In each driven joint of a walking robot, a sensor behind the motor must read the angle of the output in front of it, through a hollow motor shaft that turns a hundred times faster. Taking the face of the output's central boss as datum, this part sits in a 3.98 mm reamed hole that goes right through the boss, which is 7 mm long; the motor shaft's 7 mm bore runs from 6 to 51.2 mm behind the face, and a magnet, 4 mm across and 2 mm thick, must show its outer face at 51.2 mm. A rubber V-ring for a 6 mm shaft sits against the boss, its drag is the only load, and four joints in each of 60 robots a year make 240 pieces.

Angle is all that this part carries, so accuracy of place decides its shape. A 4.01 mm spigot, 7 mm long, is pressed into the 3.98 mm hole up to a shoulder. The fit holds the spindle on the axis, and the shoulder fixes how far the magnet stands from the sensor.

Behind the shoulder it is 6 mm thick for 51 mm. That suits the V-ring and leaves 0.5 mm all round in the motor shaft's bore. The far end has a hole 4.1 mm wide and 1.8 mm deep, in which the magnet is glued and stands out by 0.2 mm, at 51.2 mm from the boss.

The material is brass: steel round the magnet would draw its field away from the sensor. Free-cutting C360 also turns cleanly to these fits.

CAD program (CadQuery, mm):

```python
"""Encoder spindle."""

import cadquery as cq

WAVE_Z = 13
WAVE_WEB = 4
SPINDLE_D = 6
SPINDLE = (-30, 28)
SPINDLE_SPIGOT = 4.01
V_RING = (10, 3, 5)  # VA-6: lip, fitted length (3.7 free), and its bore before it is stretched over the spindle
SEAL_WASHER_T = 1
V_RING_Z = WAVE_Z + WAVE_WEB + SEAL_WASHER_T
MAGNET_Z, MAGNET_SEAT = -30.2, 4.1
CUP_BOSS = (11, V_RING_Z + V_RING[1])


def make_encoder_spindle():
    """Brings the output's angle through the rotor to the encoder board; its spigot, pressed in up to the shoulder, holds it on the axis.
    The boss's face lies at Z = 21; the spigot points to +Z, and the magnet's end to -Z."""
    spindle = (
        cq.Workplane("XZ")
        .polyline([
            (0, SPINDLE[0]),
            (SPINDLE_D / 2, SPINDLE[0]),
            (SPINDLE_D / 2, CUP_BOSS[1]),
            (SPINDLE_SPIGOT / 2, CUP_BOSS[1]),
            (SPINDLE_SPIGOT / 2, SPINDLE[1] - 0.4),
            ((SPINDLE_SPIGOT - 0.4) / 2, SPINDLE[1]),
            (0, SPINDLE[1]),
        ])
        .close()
        .revolve(360, (0, 0), (0, 1))
    )
    magnet_seat = (
        cq.Workplane("XY", origin=(0, 0, SPINDLE[0]))
        .circle(MAGNET_SEAT / 2)
        .extrude(MAGNET_Z + 2 - SPINDLE[0])
    )
    return spindle.cut(magnet_seat)


result = make_encoder_spindle()
```
